This part locks a drone's folding arm open, by hand. Measure x along the arm from the fold pivot.

The arm's fixed half is a half-round trough with an outside thread: 51 mm, pitch 4 mm, ribs 1.3 mm wide at the crest with 15 degree flanks, four turns from x = 14, on a core of 48.6 mm. From x = 47 to 52 it narrows to 47.1 mm. The swinging half completes the circle with matching plain lands and the same cone, then runs on as a 44 mm socket to x = 69. A 40 mm carbon tube continues from there.

The part must draw both halves together without play, and slide back along the tube to free the fold. A flange ends at x = 9, and a clip on its side, 26 to 30 mm from the arm's axis, ends at x = 11. Lift bends the joint by 57 N m. Hands may be wet or gloved, and there is grit and spray. 12,000 a year.

The sleeve screws onto the trough until its inner cone meets the cone on both halves and wedges them together. The play is gone there, so the thread itself can run loose, with 0.15 mm a side, and tolerate grit.

It is PA6-GF30, injection moulded with a plain bore and then threaded on a lathe. An unscrewing core would save that step but costs more than 12,000 pieces a year justify. A turned thread needs a run-out, so there is a relief 19 to 25 mm from the mouth.

The sleeve begins at x = 12, clear of the flange and 1 mm clear of the clip, and is 70 mm long. Its far end has a 40.5 mm bore that guides it on the carbon tube. The barrel is 58 mm across, which leaves up to 4.5 mm of wall over the core, and has 24 flutes for a wet glove. A chamfer at the mouth lifts the sleeve onto the trough when it sags.

CAD program (build123d, mm):

```python
"""Lock sleeve. Z runs outward along the arm from the sleeve's mouth, which lies at x = 12.
The thread is turned, not moulded on an unscrewing core, and so ends in a relief"""

import math
from build123d import *

DRAFT = 1
SWING_D = 44
CONE_START, TROUGH_END, TROUGH_CONE = 47, 52, (24.3, 23.55)
LOCK_THREAD, LOCK_PITCH, LOCK_TURNS, LOCK_CREST, LOCK_PLAY, LOCK_FLANK = 51, 4, 4, 1.3, 0.15, 15  # trapezoidal
LOCK_FIRST = 14
LOCK_RELIEF = (19, 25)
SLEEVE_X, SLEEVE_L, SLEEVE_D, SLEEVE_BARREL, SLEEVE_NECK, SLEEVE_FLUTES = 12, 70, 58, 46, 46, 24
SLEEVE_LEAD = 1.6
CARBON_D = 40
FLANK_PLAY = 0.15
CUT = Mode.SUBTRACT
Z = Vector(0, 0, 1)


def slope(length, angle=DRAFT):
    return length * math.tan(math.radians(angle))


def outline(points, plane=Plane.XY, radius=0):
    """A closed sketch through the points, with rounded corners."""
    if sum(a[0] * b[1] - a[1] * b[0] for a, b in zip(points, points[1:] + points[:1])) < 0:
        points = points[::-1]
    with BuildSketch(plane) as sketch:
        Polygon(*points, align=None)
        if radius:
            fillet(sketch.vertices(), radius)
    return sketch.sketch


def turned(profile, plane=Plane.XY, mode=Mode.ADD):
    """Revolves (radius, height) points about the plane's normal."""
    revolve(outline(profile, Plane(plane.origin, plane.x_dir, -plane.y_dir)), Axis(plane.origin, plane.z_dir), mode=mode)


def pin(at, way, d, length, taper=0):
    """A round boss or hole of diameter d at its start; it narrows with a positive taper."""
    plane = Plane(at, z_dir=way)
    return Solid.make_cone(d / 2, d / 2 - slope(length, taper), length, plane) if taper else Solid.make_cylinder(d / 2, length, plane)


def thread_turns(root, crest, width, flank, pitch, first, turns, play=0):
    """The turns of a coarse thread about Z, the first from that height on +X; with play, the groove that they run in."""
    root, crest, tip = root - 0.3, crest + play, width / 2 + min(play, FLANK_PLAY)
    foot = tip + slope(crest - root, flank)
    section = outline([(root, -foot), (crest, -tip), (crest, tip), (root, foot)], Plane.XZ)
    turn = Solid.sweep(section.face(), Edge.make_helix(pitch, pitch, crest), is_frenet=True)
    return [Pos(0, 0, first + k * pitch) * turn for k in range(turns)]


def lock_thread(first, turns, play=0):
    return thread_turns(TROUGH_CONE[0], LOCK_THREAD / 2, LOCK_CREST, LOCK_FLANK, LOCK_PITCH, first, turns, play)


def sleeve_blank(bore):
    """The sleeve without its thread, for a bore of (radius, height) points from the cone to the mouth."""
    r, neck = SLEEVE_D / 2, SLEEVE_NECK / 2
    with BuildPart() as sleeve:
        turned([(r, 0), (r - slope(SLEEVE_BARREL), SLEEVE_BARREL), (r - 2, SLEEVE_BARREL + 8), (neck + 1.2, SLEEVE_L - 8), (neck + 0.2, SLEEVE_L - 7),
                (neck, SLEEVE_L - 0.6), (neck - 0.6, SLEEVE_L), (CARBON_D / 2 + 0.25, SLEEVE_L), (CARBON_D / 2 + 0.4, SLEEVE_L - 9), (SWING_D / 2 + 0.3, SLEEVE_L - 12),
                (TROUGH_CONE[1] - 0.3, SLEEVE_BARREL), (TROUGH_CONE[1], TROUGH_END - SLEEVE_X), *bore])
        add(pin((0, 0, 0), Z, 2 * (TROUGH_CONE[0] + LOCK_PLAY + SLEEVE_LEAD), 2 * SLEEVE_LEAD, 45), mode=CUT)
        with PolarLocations(r + 1.8, SLEEVE_FLUTES, 180 / SLEEVE_FLUTES):
            add(pin((0, 0, 4), (-slope(1, 1.3), 0, 1), 5, SLEEVE_L), mode=CUT)
    return sleeve.part


bore, relief, (start, end) = TROUGH_CONE[0] + LOCK_PLAY, LOCK_THREAD / 2 + 2 * LOCK_PLAY, LOCK_RELIEF
blank = sleeve_blank([(bore, CONE_START - SLEEVE_X - 1), (bore, end), (relief, end), (relief, start), (bore, start - relief + bore), (bore, 0)])
with BuildPart() as sleeve:
    add(blank)
    for turn in lock_thread(LOCK_FIRST - SLEEVE_X - 1.5 * LOCK_PITCH, LOCK_TURNS + 2, LOCK_PLAY):
        add(Rot(0, 0, 90) * Pos(0, 0, LOCK_PITCH / 4) * turn, mode=CUT)

result = sleeve.part
```
